This part carries a 400 W servo motor on its machine and holds the front bearing. Distances run rearward from the mounting face.

- Machine: pilot 70 h7, 3 mm high; four M6 screws on a 90 mm circle, heads behind; frame 80 mm square.
- Shaft seal 28 x 5 mm, from -2 to 3 mm, pressed in from the front.
- Bearing 42 x 12 mm, from 6 to 18 mm, put in from behind. A plate on four M3 screws, 26 mm from the axis on the diagonals, clamps it.
- Shaft 20 mm, turning. Its circlip lies before the bearing, from 4.8 to 6 mm, and reaches 13.5 mm from the axis.
- Housing: joint face at 12 mm, bore 74 mm, to be centred and sealed with a 1.5 mm O-ring.
- Four M4 body screws reach 6 mm into the part, at (21.5, 35.3) mm and every quarter turn. The mounting face stays closed.
- Windings start at 22.8 mm.
- Bearing load 503 N radial, 278 N axial. Dust and splashes; about 90 C.
- 20,000 a year.

Four fits on one axis and a hollow, ribbed shape suit a die casting in A380, turned only where something fits. The die parts behind the 8 mm ears.

- The back is hollowed into eight pockets with 2 mm ribs between them, which tie the bearing hub to the rim. The web between a pocket's floor and the recess in the pilot is 3.3 mm thick.
- The hub ends at 17.8 mm, so the bearing stands 0.2 mm proud and the plate really clamps it.
- The bearing seat is 0.02 mm under size, for a press fit when cold.
- A 73.98 mm spigot, 5 mm long, centres the housing and carries the O-ring's groove.
- The body screws' holes are blind. The drill's point stops 1.1 mm short of the mounting face.
- The corners behind the ears are relieved to 5.5 mm from the M6 axes, which clears a 10 mm head.

The model, in CadQuery:

```python
"""Front flange."""

import math
import cadquery as cq

frame, frame_r, edge_break = 80, 7, 0.9
pilot_d, pilot_bore, pilot_h = 69.98, 62, 3
mount_pcd, mount_d, mount_sink = 90, 6.5, 8.7
boss_d, boss_h, recess_h, rib_w, rib_slope = 45.5, 2, 0.8, 8.5, 30
ear_t = 8
flange_t = 12
relief_r, body_edge_r = 5.5, 2  # corner reliefs for the mounting screws' heads
tie_x = 21.5
tie_y = 35.3
tie_thread_l, tie_drill_l = 9.1, 10.3
small_thread_l, small_drill_l = 6.5, 8  # M3 holes for the plate that clamps the bearing
neck_pocket = (15.5, 36.7)  # cores the flange's thick corners
spigot_d = 73.98
spigot_bore = 67
spigot_l = 5
groove_w = 2
groove_h = 1.15
groove_at = 1.2
stock, lead_in = 0.5, 0.5  # machining stock of the castings, and the usual chamfer
cast_out = 1.5
cast_in = 3
pitches = {3: 0.5, 4: 0.7}
front_od, front_w = 42, 12
front_z = 6
seal_od = 28
seal_w = 5
bore_grip = 0.02
lip_d, race_relief_d, race_relief_z = 25, 36, 4  # behind the seal
front_hub_d, front_web_z = 50, 2.5
back_ribs, back_rib_w, back_rib_z = 8, 2, 10
retainer_screw_r = 26
retainer_boss_r = 3.2
retainer_nip = 0.2  # the fixed bearing stands proud of its hub, so that the retainer clamps it with about 3 kN
seal_z = seal_w - boss_h
front_hub_z = front_z + front_w - retainer_nip


def polar(r, angle):
    return r * math.cos(math.radians(angle)), r * math.sin(math.radians(angle))


def quarters(x, y):
    return [(x, y), (-y, x), (-x, -y), (y, -x)]


def lean(height, angle):
    return height * math.tan(math.radians(angle))


mount_spots = [polar(mount_pcd / 2, 45 + 90 * k) for k in range(4)]
tie_spots = quarters(tie_x, tie_y)
cored_spots = [spot for x, y in ((tie_x, tie_y), neck_pocket) for side in (-1, 1) for spot in quarters(side * x, y)]
retainer_spots = [polar(retainer_screw_r, 45 + 90 * k) for k in range(4)]


def turned(*points):
    """A profile of (radius, z) corners, revolved about Z. A third number rounds that corner."""
    corners = [p[:2] for p in points]
    sketch = cq.Sketch().polygon(corners + corners[:1])
    for r, z, radius in (p for p in points if len(p) == 3):
        sketch = sketch.reset().vertices(cq.selectors.NearestToPointSelector((r, z, 0))).fillet(radius)
    return cq.Workplane("XZ").placeSketch(sketch.reset()).revolve(360, (0, 0, 0), (0, 1, 0))


def placed(shape, spots, z):
    """Copies of a shape on the spots, at height z."""
    return cq.Workplane("XY", origin=(0, 0, z)).pushPoints(spots).eachpoint(lambda loc: shape.moved(loc), True)


def within(half):
    """Selects what lies in a square about the origin of a sketch."""
    return cq.selectors.BoxSelector((-half, -half, -1), (half, half, 1))


def rounded_square(size, radius):
    return cq.Sketch().rect(size, size).vertices().fillet(radius).reset()


def body_outline():
    """The frame's square with its corners relieved behind the mounting holes."""
    arm = mount_spots[0][0] - relief_r
    return (
        cq.Sketch()
        .rect(frame, 2 * arm)
        .rect(2 * arm, frame)
        .clean()
        .vertices(">X or <X or >Y or <Y")
        .fillet(body_edge_r)
        .reset()
        .vertices(within(arm + 0.1))
        .fillet(relief_r)
        .reset()
    )


def tapped_hole(d, thread_l, drill_l):
    """A blind tapped hole from z = 0 downward, with the point of a 140 degree drill."""
    core = (d - pitches[d]) / 2
    return turned((0, 0), (d / 2, 0), (d / 2, -thread_l), (core, -thread_l), (core, -drill_l), (0, -drill_l - lean(core, 20)))


def rib_pocket(inner, outer, top, floor):
    """The room between two ribs of the flange's back, drafted and rounded."""
    span = 360 / back_ribs
    a, b = (math.degrees(math.asin(back_rib_w / 2 / r)) for r in (inner, outer))
    sector = (
        cq.Sketch()
        .arc((0, 0), inner, a, span - 2 * a)
        .arc((0, 0), outer, b, span - 2 * b)
        .segment(polar(inner, a), polar(outer, b))
        .segment(polar(inner, span - a), polar(outer, span - b))
        .assemble()
        .reset()
        .vertices()
        .fillet(2.2)
        .reset()
    )
    return (
        cq.Workplane("YX", origin=(0, 0, top))
        .placeSketch(sector)
        .extrude(top - floor, taper=cast_in)
        .faces("<Z")
        .edges()
        .fillet(1.2)
    )


def flange_casting():
    """The front flange as it leaves the die, which parts at the back of the ears."""
    # Ears, with a cast chamfer round the face
    inset = lean(ear_t - edge_break, cast_out)
    part = (
        cq.Workplane("YX", origin=(0, 0, ear_t))
        .placeSketch(rounded_square(frame, frame_r))
        .extrude(ear_t - edge_break, taper=cast_out)
    )
    part = part.union(
        cq.Workplane("YX", origin=(0, 0, edge_break))
        .placeSketch(rounded_square(frame - 2 * inset, frame_r - inset))
        .extrude(edge_break + stock, taper=45)
    )
    # Neck, pilot and spigot
    part = part.union(
        cq.Workplane("XY", origin=(0, 0, ear_t))
        .placeSketch(body_outline())
        .extrude(flange_t + stock - ear_t, taper=cast_out)
    )
    end = flange_t + spigot_l + stock
    pilot, spigot = pilot_d / 2 + stock, spigot_d / 2 + stock
    part = part.union(turned((0, -pilot_h - stock), (pilot, -pilot_h - stock), (pilot + 0.2, 0), (spigot + 0.2, flange_t), (spigot, end), (0, end)))
    # Recess in the pilot, with its boss and four ribs
    part = part.cut(turned((0, -pilot_h - 1), (pilot_bore / 2 + 0.2, -pilot_h - 1), (pilot_bore / 2 - 0.4, -recess_h), (0, -recess_h)))
    star = (
        cq.Sketch()
        .circle(boss_d / 2)
        .rect(pilot_bore + 3, rib_w)
        .rect(rib_w, pilot_bore + 3)
        .clean()
        .vertices(within(boss_d / 2 + 1))
        .fillet(0.4)
        .reset()
    )
    part = part.union(
        cq.Workplane("YX", origin=(0, 0, -recess_h))
        .placeSketch(star)
        .extrude(boss_h - recess_h, taper=rib_slope)
        .rotate((0, 0, 0), (0, 0, 1), 45)
    )
    # Hollow back and bearing hub; eight pockets leave ribs between them
    wall, hub = spigot_bore / 2 - lean(end - back_rib_z, cast_in), front_hub_d / 2 + lean(front_hub_z - back_rib_z, cast_out)
    part = part.cut(turned((0, back_rib_z), (wall, back_rib_z, 0.6), (spigot_bore / 2, end), (0, end)))
    part = part.union(turned((0, 1), (hub + 2, 1), (hub + 2, back_rib_z), (hub, back_rib_z, 0.6), (front_hub_d / 2, front_hub_z + stock), (0, front_hub_z + stock)))
    pocket = rib_pocket(hub + 0.1, wall - 0.1, back_rib_z + 0.7, front_web_z)
    for k in range(back_ribs):
        part = part.cut(pocket.rotate((0, 0, 0), (0, 0, 1), k * 360 / back_ribs))
    # Bosses for the retainer's screws stand on four of the ribs
    tall = front_hub_z + stock - front_web_z + 1
    boss = cq.Solid.makeCone(retainer_boss_r + lean(tall, cast_out), retainer_boss_r, tall)
    part = part.union(placed(boss, retainer_spots, front_web_z - 1))
    # Cored bores
    seal, lip, relief, seat = (d / 2 - stock for d in (seal_od, lip_d, race_relief_d, front_od))
    part = part.cut(turned((0, -boss_h), (seal + 0.1, -boss_h), (seal - 0.2, seal_z - stock, 1), (lip - 0.1, seal_z - stock), (lip, race_relief_z + stock), (relief - 0.1, race_relief_z + stock, 1),
                           (relief, front_z + stock), (seat - 0.4, front_z + stock, 1), (seat + 0.2, front_hub_z + stock), (0, front_hub_z + stock)))
    # Cored mounting holes with cast countersinks, leads for the body screws, and pockets in the neck
    pin = mount_d / 2 - 0.3
    sink = cq.Solid.makeCone(mount_sink / 2 + stock, 1, mount_sink / 2 + stock - 1)
    part = part.cut(placed(sink, mount_spots, -stock))
    part = part.cut(placed(cq.Solid.makeCone(pin, pin - 0.4, ear_t + stock), mount_spots, -stock))
    return part.cut(placed(cq.Solid.makeCone(1.25, 1.5, 8.5), cored_spots, flange_t + stock - 8.5))


def spigot_cut(d, length, z):
    """What the lathe takes off round a spigot that stands on the face at z: face, O-ring groove and lead-in."""
    r = d / 2
    steps = [(frame, 0), (r, 0), (r, groove_at), (r - groove_h, groove_at), (r - groove_h, groove_at + groove_w), (r, groove_at + groove_w),
             (r, length - lead_in), (r - lead_in, length), (r - 5, length), (r - 5, length + 1), (frame, length + 1)]
    return turned(*[(x, z + h) for x, h in steps])


part = flange_casting()
# Mounting face and pilot
pilot = pilot_d / 2
part = part.cut(turned((frame, 0), (pilot, 0), (pilot, lead_in - pilot_h), (pilot - lead_in, -pilot_h), (0, -pilot_h), (0, -pilot_h - 1), (frame, -pilot_h - 1)))
part = part.cut(spigot_cut(spigot_d, spigot_l, flange_t))
# Seal bore and bearing seat
seal, seat = seal_od / 2, (front_od - bore_grip) / 2
part = part.cut(turned((0, -boss_h), (seal + 0.3, -boss_h), (seal, 0.3 - boss_h), (seal, seal_z), (lip_d / 2, seal_z), (lip_d / 2, race_relief_z), (race_relief_d / 2, race_relief_z),
                       (race_relief_d / 2, front_z), (seat, front_z), (seat, front_hub_z - lead_in), (seat + lead_in, front_hub_z), (front_hub_d, front_hub_z),
                       (front_hub_d, front_hub_z + 1), (0, front_hub_z + 1)))
part = part.cut(cq.Workplane("XY").pushPoints(mount_spots).circle(mount_d / 2).extrude(ear_t))
hole, small = tapped_hole(4, tie_thread_l, tie_drill_l), tapped_hole(3, small_thread_l, small_drill_l)
part = part.cut(placed(hole.val(), tie_spots, flange_t))
part = part.cut(placed(small.val(), retainer_spots, front_hub_z))

result = part
```
